This upright plate hangs a strip table, 1066 mm long and 19 mm thick, on a lifting slide. From the table's top and nose end, the slide spans 46 to 446 mm along and reaches 160 mm down, where it may come within 105 mm of the deck, and a hand needs 100; a 38.1 mm line tube passes at 333 mm along and 90 down, gussets meet the front at 123, 463 and 778 mm, reaching 154, 154 and 109 down, and a control desk's 84 mm square flange sits at 53 mm along and 115 down. Table and units weigh 1000 N, half of it beyond the slide and centred 300 mm past its end, a hand may press 300 N on the far end or 200 N on the desk 285 mm out, lines are tied along the front, and 30 are made yearly.

Past the slide the plate is a cantilever: 500 N x 0.3 m + 300 N x 0.62 m = 336 N m. A 160 mm deep plate of 7.94 mm S235 takes that at 10 N/mm², even without the table's help. It is laser-cut, and welded along the table's edge before the table is faced.

The lower edge stays level with the slide's, so 105 mm remains for a hand. From 473 mm along, just past the slide, it tapers to 70 mm at the far end, where little bending is left. At the last gusset it is still 114 mm deep.

Six M10 screws in two rows, 90 mm apart, hold it to the slide. A 44 mm hole gives the line tube 3 mm all round.

Four M6 threads on a 60 mm square take the desk: 57 N m pulls about 400 N on each upper one. Five more M6 threads take tie mounts.

The part in OpenSCAD (millimetres):

```openscad
// Table apron. x = 0 is the middle of the strip, y = 0 the spindle's axis, 227 before the table's nose end, and z = 0 the table's top.

$fn = 96;

CLEARANCE_M10 = 11;

PL8 = 7.94;
AXIS_Z = 1080;  // height of the spindle
DECK_Z = 750;
STRIP_X = 188;  // front plate to the middle of the strip
MANDREL_D = 60;  // set up for a 60/100 core
PASS = 60;  // strip above the feed table
TABLE_Z = AXIS_Z + MANDREL_D / 2 - PASS;
MOUNT_SCREW_D = 6;
MOUNT_SCREW_OFFSET = 16;  // from the mount's point to its screw
TABLE_DUCT = [560, 210];  // the lines to the feed table pass the slide and the apron here (y, z over the deck)
LIFT_Y = 473;
LIFT_W = 400;
LIFT_PAD_T = 9;
LIFT_PAD_W = 48;
RAIL_YS = span(LIFT_W - LIFT_PAD_W);
SLIDE_X = [LIFT_PAD_T + 30, 70];
SLIDE_Z = [140, 330];
TABLE_X = SLIDE_X[1] + PL8 - STRIP_X;  // outer face of the apron
TABLE_Y = [227, 1293];
APRON_H = TABLE_Z - DECK_Z - SLIDE_Z[0];
APRON_TIP_H = 70;
APRON_KNEE_Y = 700;
APRON_CORNER_R = 10;
APRON_WAY_D = 44;
APRON_SCREWS = grid([400, 525, LIFT_Y + RAIL_YS[1]], [25 - APRON_H, -45]);
DESK_AT = [175, 280, -115];
DESK_FLANGE_SCREW_D = 6;
DESK_FLANGE_SCREWS = grid(span(60, DESK_AT[1]), span(60, DESK_AT[2]));

// (y, z) of each mount and the way to its screw
MOUNTS = [
    [[440, -65], [0, 1]],    // near apron
    [[630, -70], [0, -1]],   // far apron
    [[735, -65], [0, -1]],   // stop apron
    [[815, -65], [0, -1]],   // end apron
    [[590, -140], [1, 0]],   // grip
];

function span(size, middle = 0) = [middle - size / 2, middle + size / 2];

function grid(us, vs) = [for (u = us, v = vs) [u, v]];

module bores(d, spots) {
    for (s = spots)
        translate(s) circle(d = d);
}

// The apron's outline in (y, z), with its lower near corner rounded.
module outline() {
    near = TABLE_Y[0];
    far = TABLE_Y[1];
    r = APRON_CORNER_R;
    hull() {
        translate([near + r, r - APRON_H]) circle(r);
        polygon([[near, 0], [near, r - APRON_H], [APRON_KNEE_Y, -APRON_H], [far, -APRON_TIP_H], [far, 0]]);
    }
}

translate([TABLE_X - PL8, 0, 0])
    rotate([90, 0, 90])
        linear_extrude(PL8)
            difference() {
                outline();
                bores(CLEARANCE_M10, APRON_SCREWS);
                bores(APRON_WAY_D, [[TABLE_DUCT[0], TABLE_DUCT[1] + DECK_Z - TABLE_Z]]);
                bores(DESK_FLANGE_SCREW_D, DESK_FLANGE_SCREWS);
                bores(MOUNT_SCREW_D, [for (m = MOUNTS) m[0] + MOUNT_SCREW_OFFSET * m[1]]);
            }
```
